- Joins a 30 mm tube to an alignment pyramid in a leg prosthesis, and lets the fitter tilt the tube by 7 degrees every way. Two per leg, 400 a year.
- Datum: centre of the pyramid's dome, z toward the tube.
- Dome: radius 22 mm. It rises from a flat plate at z = 12.
- Pyramid: widens upward with 14 degree flanks to its end at z = 29, where it is 17.5 mm square and 20.5 mm across the rounded corners.
- Four standard M8 set screws, 14 mm long, bear square on the flanks at z = 25.2. With the tube untilted, their ends must not stand out.
- Tube: 30 mm outside, 2 mm wall. It never needs to come out.
- A foam cover leaves 51 mm diameter.
- Load: 1000 N along the tube with 100 N m of bending. Sweat.

Everything but the screws is round, so I turn it from 7075 bar, then drill and tap four holes and anodise.

Tilt sets the inside. At 7 degrees the pyramid's corner swings out to 13.7 mm, so the bore is 28 mm. The mouth, 40 mm across, starts at z = 15; its rim drops to 12.4 at full tilt and just clears the plate. A narrow spherical ring there sits on the dome and takes the 1000 N.

The screws lean 14 degrees, so the outside is a cone of the same angle and the drill enters square. It grows to 48 mm, inside the cover's 51. That gives nearly 8 mm of thread, and a 14 mm screw ends about flush at neutral.

The tube stands on a shoulder at z = 36 and is bonded 26 mm deep in a 30.1 mm bore. Bonding needs no slit or lug, and the sleeve can be a plain 36 mm round with a 3 mm wall.

The part in FreeCAD (millimetres):

```python
"""Tube receiver."""

import math
import FreeCAD as App
import Part
from FreeCAD import Vector

TUBE_D = 30
TUBE_WALL = 2
DOME_R = 22
PYRAMID_TOP = 29
PYRAMID_W = 17.5
FLANK = 14
GRIP_Z = 25.2
MOUTH_Z, MOUTH_D, RECEIVER_D, RECEIVER_BORE, TUBE_SEAT_Z, RECEIVER_END = 15, 40, 48, 28, 36, 62
SLEEVE_D, SLEEVE_BORE, LEAD_IN = 36, 30.1, 0.6


def on_dome(z):
    return math.sqrt(DOME_R ** 2 - z * z)


def flank_at(z):
    """Half the pyramid's width at z."""
    return PYRAMID_W / 2 - (PYRAMID_TOP - z) * math.tan(math.radians(FLANK))


GRIPS = [App.Placement(Vector(), App.Rotation(Vector(0, 0, 1), a))
         * App.Placement(Vector(flank_at(GRIP_Z), 0, GRIP_Z), App.Rotation(Vector(0, 1, 0), 90 + FLANK))
         for a in (0, 90, 180, 270)]
SHOULDER_Z = MOUTH_Z + (RECEIVER_D - MOUTH_D) / 2 / math.tan(math.radians(FLANK))


def receiver_bore():
    """From the rim of the seat on the dome to the lead-in for the tube."""
    return [(RECEIVER_BORE / 2, math.sqrt(DOME_R ** 2 - RECEIVER_BORE ** 2 / 4)), (RECEIVER_BORE / 2, TUBE_SEAT_Z - 4),
            (TUBE_D / 2 - TUBE_WALL, TUBE_SEAT_Z - 3), (TUBE_D / 2 - TUBE_WALL, TUBE_SEAT_Z),
            (SLEEVE_BORE / 2, TUBE_SEAT_Z), (SLEEVE_BORE / 2, RECEIVER_END - LEAD_IN), (SLEEVE_BORE / 2 + LEAD_IN, RECEIVER_END)]


RECEIVER_SIDE = [(MOUTH_D / 2, MOUTH_Z), (RECEIVER_D / 2, SHOULDER_Z), (RECEIVER_D / 2, SHOULDER_Z + 1.5),
                 (SLEEVE_D / 2, SHOULDER_Z + 7.5), (SLEEVE_D / 2, RECEIVER_END - 0.5), (SLEEVE_D / 2 - 0.5, RECEIVER_END)]


def receiver():
    bore = receiver_bore()
    outline = [*bore, *RECEIVER_SIDE[::-1], (on_dome(MOUTH_Z), MOUTH_Z)]
    points = [Vector(x, 0, z) for x, z in outline]
    mid_z = (MOUTH_Z + bore[0][1]) / 2
    seat = Part.Arc(points[-1], Vector(on_dome(mid_z), 0, mid_z), points[0]).toShape()
    profile = Part.Face(Part.Wire([seat, *Part.makePolygon(points).Edges]))
    body = profile.revolve(Vector(0, 0, 0), Vector(0, 0, 1), 360)
    for grip in GRIPS:
        body = body.cut(Part.makeCylinder(4, 20).transformed(grip.toMatrix()))
    return body.Solids[0]


result = receiver()
Part.show(result)
```
